Inside a robot's mast, a depth camera looks 40 degrees down through a pane. It must be replaceable through a hatch in the mast's back.

Taken from the middle of a steel bar's rear face, which is upright and 16 mm high:
- The bar has M4 threads 14 mm either side.
- Middle of the camera's back: 18.8 mm forward, 77.3 mm up, tilted 40 degrees from upright.
- Camera: 96 mm over its ears, 18 mm high, 45 g, with M3 threads 15 mm either side.
- Its USB plug leaves from the lower edge, 25 mm to the left as seen from the hatch. Fingers must get at it with everything in place.
- The hatch is 108 mm wide and 260 mm high, its middle 35 mm below the bar. The mast's back is 27 mm behind the bar.
- The camera's aim must survive a change of camera without adjustment.

One per robot, 200 robots a year.

Working through a hatch, I want the screws to face the person. The bracket therefore lies against the bar's rear face and its two M4 screws go in from behind. Camera and bracket are joined on the bench and go in together.

A strip of 2 mm DC01, 42 mm wide, rises 63 mm from the bar's lower edge and then bends forward by 40 degrees onto the camera's back. That single bend sets how far the camera looks down, and a new camera on the same two holes keeps that angle. The holes alone don't keep it level: M3 in 3.4 mm holes 30 mm apart can turn by 0.4/30, or 0.8 degrees, and M4 in 4.5 mm holes 28 mm apart by 0.5/28, or 1.0 degree, together 1.8 degrees either way. So the camera is pressed down as it is screwed on, with both its screws against the lower edges of the strip's holes, and then the bracket is pressed down onto both of its own screws as they are tightened, which takes up the play the same way each time. The strip is much narrower than the camera and passes the 108 mm hatch easily.

Seen from the hatch, the strip's edge would hide the plug at the bend. I cut that side away from 12 mm off the middle outward, above and below the bend, which leaves 33 mm of width. That is ample for 45 g, and fingers can reach the plug from the hatch.

The part in build123d (millimetres):

```python
"""Hood bracket. It takes the upper camera in and out through the hatch, and is screwed to the upper tie bar.
Drawn where it sits in the robot: x runs to the robot's left, y rearward, z up from the floor. The middle of the bar's rear face is at (0, -330, 890)."""

from math import radians, tan
from build123d import *

def both(*points):
    """Each place and its twin on the other side of x = 0."""
    return [(side * x, y) for x, y in points for side in (1, -1)]


CLEAR = {3: 3.4, 4: 4.5, 6: 6.6, 8: 8.4}  # clearance holes
DECK_Z = 375
DECK_T = 4
RAIL_Z = DECK_Z - DECK_T
LOW_WINDOW_Z = 209
TUBE = 20
LUG_W = 16
LUG_T = 4
CAMERA_TAPS = 15
CAMERA_PLUG_X = 25
LOW_CAMERA_Y = -330
MAST_YS = (-349, -303)
HOOD_Z = 941
HOOD_TILT = 40
HOOD_WINDOW_AT = 27
HOOD_CAMERA_V = -7
HOOD_DEPTH = 17
HOOD_BRACKET = (42, 2)
PLUG_ROOM = 26
BAR_Y = -330
BAR_ZS = (758, 890)
BAR_FIX = 14
BEARER_BAR_Y = -255
CUT = Mode.SUBTRACT
FLIP = Rot(180, 0, 0)
ON_HOOD = Pos(0, MAST_YS[0], HOOD_Z) * Rot(90 + HOOD_TILT, 0, 0) * Pos(0, HOOD_WINDOW_AT, 0)


def spot(place, x=0, y=0, z=0):
    """A point of a placed piece, in the robot's frame."""
    return [round(v, 3) for v in (place * Pos(x, y, z)).position]


def folded(plane, line, t, r=None):
    """The section of a sheet that lies to the left of line, bent with the inside radius r."""
    r = r or t
    near = [Vector(p) for p in line]
    ways = [(b - a).normalized() for a, b in zip(near, near[1:])]
    lefts = [Vector(-w.Y, w.X) for w in ways]
    far = [p + (a + b) * (t / (1 + a.dot(b))) for p, a, b in zip(near, lefts[:1] + lefts, lefts + lefts[-1:])]
    outside = [a.cross(b).Z > 0 for a, b in zip(ways, ways[1:])]
    with BuildSketch(plane) as sketch:
        with BuildLine():
            FilletPolyline(near, radius=[r + t if out else r for out in outside])
            FilletPolyline(far, radius=[r if out else r + t for out in outside])
            Line(near[0], far[0])
            Line(near[-1], far[-1])
        make_face()
    return sketch.sketch


def rounded(plane, w, h, r, at=(0, 0)):
    with BuildSketch(plane) as sketch:
        with Locations(at):
            RectangleRounded(w, h, r)
    return sketch.sketch


def rearward(x, y, z):
    """A place whose z points rearward."""
    return Pos(x, y, z) * Rot(-90, 0, 0)


CAMERAS = [Pos(0, LOW_CAMERA_Y, LOW_WINDOW_Z) * Rot(90, 0, 180), ON_HOOD * Pos(0, HOOD_CAMERA_V, -HOOD_DEPTH)]
TIE_BARS = [Pos(0, BEARER_BAR_Y, RAIL_Z - TUBE - LUG_T) * FLIP] + [rearward(0, BAR_Y, z) for z in BAR_ZS]
BAR_SCREWS = [TIE_BARS[2] * Pos(x, y, HOOD_BRACKET[1]) for x, y in both((BAR_FIX, 0))]

(wide, t), (y, z) = HOOD_BRACKET, spot(CAMERAS[1])[1:]
knee = z - (BAR_Y - y) / tan(radians(HOOD_TILT))
with BuildPart() as p:
    extrude(folded(Plane.YZ, [tuple(spot(CAMERAS[1], y=6)[1:]), (BAR_Y, knee), (BAR_Y, BAR_ZS[1] - LUG_W / 2)], t), wide / 2, both=True)
    extrude(rounded(Plane(CAMERAS[1]), PLUG_ROOM, 30, 4, (CAMERA_PLUG_X, -21)), 4 * t, both=True, mode=CUT)  # room for the fingers at the plug
    extrude(rounded(Plane.XZ.offset(-BAR_Y), PLUG_ROOM, 30, 4, (CAMERA_PLUG_X, knee - 9)), 4 * t, both=True, mode=CUT)
    with Locations(CAMERAS[1]), Locations(both((CAMERA_TAPS, 0))):
        Hole(CLEAR[3] / 2, 2 * t)
    with Locations(BAR_SCREWS):
        Hole(CLEAR[4] / 2, 2 * t)

result = p.part
```
